A chain in a powered prosthetic leg stretches as it wears, and one end of its pinion shaft needs a support that can shift the shaft by at least 2.5 mm away from the driven wheel and then hold it against 1.4 kN; eight are needed a year. The housing offers a round 34 mm hole through a wall 5 mm thick, with two M3 threads 20 mm either side of its centre, square to the line from the shaft to the driven wheel; with a new chain the shaft's axis lies 1.3 mm from that centre toward the driven wheel and 0.9 mm to the side. The shaft's bearing is 28 mm across and 8 mm wide and starts flush with the wall's inner face; the shaft has a 4.8 mm bore, and the support at its far end must be shifted by the same amount at the same time, from outside.

The shaft starts 1.6 mm off the hole's centre, so a round cup with its bearing seat 1.6 mm off centre can shift it simply by turning. Two slots let it turn 70° each way, which moves the shaft on by 1.6 × (sin 55° + sin 70°) = 2.8 mm.

I turn it from 7075 and mill the slots. The thinnest wall beside the bearing is 1.4 mm. The 28.02 mm seat slides over the bearing, so the cup comes off without a puller.

The end wall has a 4 mm hexagon hole on the shaft's axis. A key passed through it and the hollow shaft can turn the far support too.

At worst 1.4 kN × 1.6 mm = 2.2 N m tries to turn the cup. The two M3 screws, 20 mm out, have to hold 112 N by friction under the 1.5 mm flange.

The model, in FreeCAD:

```python
"""Eccentric cup for the pinion shaft's bearing. The origin is the hole's centre on the wall's outer face; z points outward, and x toward the axis of the bearing seat."""

import math
import FreeCAD as App
import Part
from FreeCAD import Vector


def polar(start, length, angle, across=0):
    """The point that lies length along, and across to the left of, the heading angle."""
    c, s = math.cos(math.radians(angle)), math.sin(math.radians(angle))
    return start + Vector(length * c - across * s, length * s + across * c, 0)


CLEARANCE = {2.5: 2.9, 3: 3.4, 4: 4.5, 5: 5.5, 6: 6.6}
LEAD_IN = 0.4
PINION_BEARING = {"outside": 28, "width": 8}  # 6001, by the double pinion: 1.4 kN of 2.4
BEARING_SLIP = 0.02
END_PLAY = 0.1
SECOND_THROW = 1.6
SECOND_INNER_CUP = {"throw": SECOND_THROW, "bore": 34, "bearing": PINION_BEARING}
CUP_SWING = 70
CUP_PLAY, CUP_FLANGE_W, CUP_FLANGE_T, CUP_LIP, CUP_RELIEF, CUP_END_T, CUP_KEY = 0.04, 6, 1.5, 1.5, 0.5, 2, 4.04
BOSS_T = 5


def section(profile):
    """The half section (radius, z) of a turned piece."""
    points = [Vector(r, 0, z) for r, z in profile]
    return Part.Face(Part.makePolygon(points + points[:1]))


def drilled(mouth, d, depth):
    return Part.makeCylinder(d / 2, depth, mouth)


def seat(mouth, d, depth):
    """A bore with its lead-in."""
    lead_in = Part.makeCone(d / 2 + LEAD_IN, d / 2 - LEAD_IN, 2 * LEAD_IN, mouth)
    return [drilled(mouth, d, depth), lead_in]


def hexagon(centre, across_flats):
    radius = across_flats / 2 / math.cos(math.radians(30))
    return Part.Face(Part.makePolygon([polar(centre, radius, 60 * (i % 6)) for i in range(7)]))


def cup_top(cup):
    return cup["bearing"]["width"] + CUP_RELIEF + CUP_END_T - BOSS_T


def cup_profile(cup):
    r, flange, top = (cup["bore"] - CUP_PLAY) / 2, cup["bore"] / 2 + CUP_FLANGE_W, cup_top(cup)
    return [(0, -BOSS_T), (r - LEAD_IN, -BOSS_T), (r, LEAD_IN - BOSS_T), (r, 0), (flange, 0), (flange, CUP_FLANGE_T), (r, CUP_FLANGE_T), (r, top - LEAD_IN), (r - LEAD_IN, top), (0, top)]


def cup_slots(cup):
    centre = Vector(0, 0, 0)
    radius, half = (cup["bore"] + CUP_FLANGE_W) / 2, CLEARANCE[3] / 2
    inner, outer = radius - half, radius + half
    slots = []
    for angle in (0, 180):
        a0, a1 = angle - CUP_SWING, angle + CUP_SWING
        arcs = [
            Part.Arc(polar(centre, outer, a0), polar(centre, outer, angle), polar(centre, outer, a1)),
            Part.Arc(polar(centre, outer, a1), polar(centre, radius, a1, half), polar(centre, inner, a1)),
            Part.Arc(polar(centre, inner, a1), polar(centre, inner, angle), polar(centre, inner, a0)),
            Part.Arc(polar(centre, inner, a0), polar(centre, radius, a0, -half), polar(centre, outer, a0)),
        ]
        slots.append(Part.Face(Part.Wire([arc.toShape() for arc in arcs])))
    return slots


cup = SECOND_INNER_CUP
bearing = cup["bearing"]

body = section(cup_profile(cup)).revolve(Vector(0, 0, 0), Vector(0, 0, 1), 360)

mouth = Vector(cup["throw"], 0, -BOSS_T)
cuts = seat(mouth, bearing["outside"] + BEARING_SLIP, bearing["width"] + END_PLAY)
cuts.append(drilled(mouth, bearing["outside"] - 2 * CUP_LIP, bearing["width"] + CUP_RELIEF))
cuts.append(hexagon(Vector(cup["throw"], 0, 0), CUP_KEY).extrude(Vector(0, 0, cup_top(cup))))
cuts += [slot.extrude(Vector(0, 0, CUP_FLANGE_T)) for slot in cup_slots(cup)]
for tool in cuts:
    body = body.cut(tool)

result = body.removeSplitter()
Part.show(result)
```
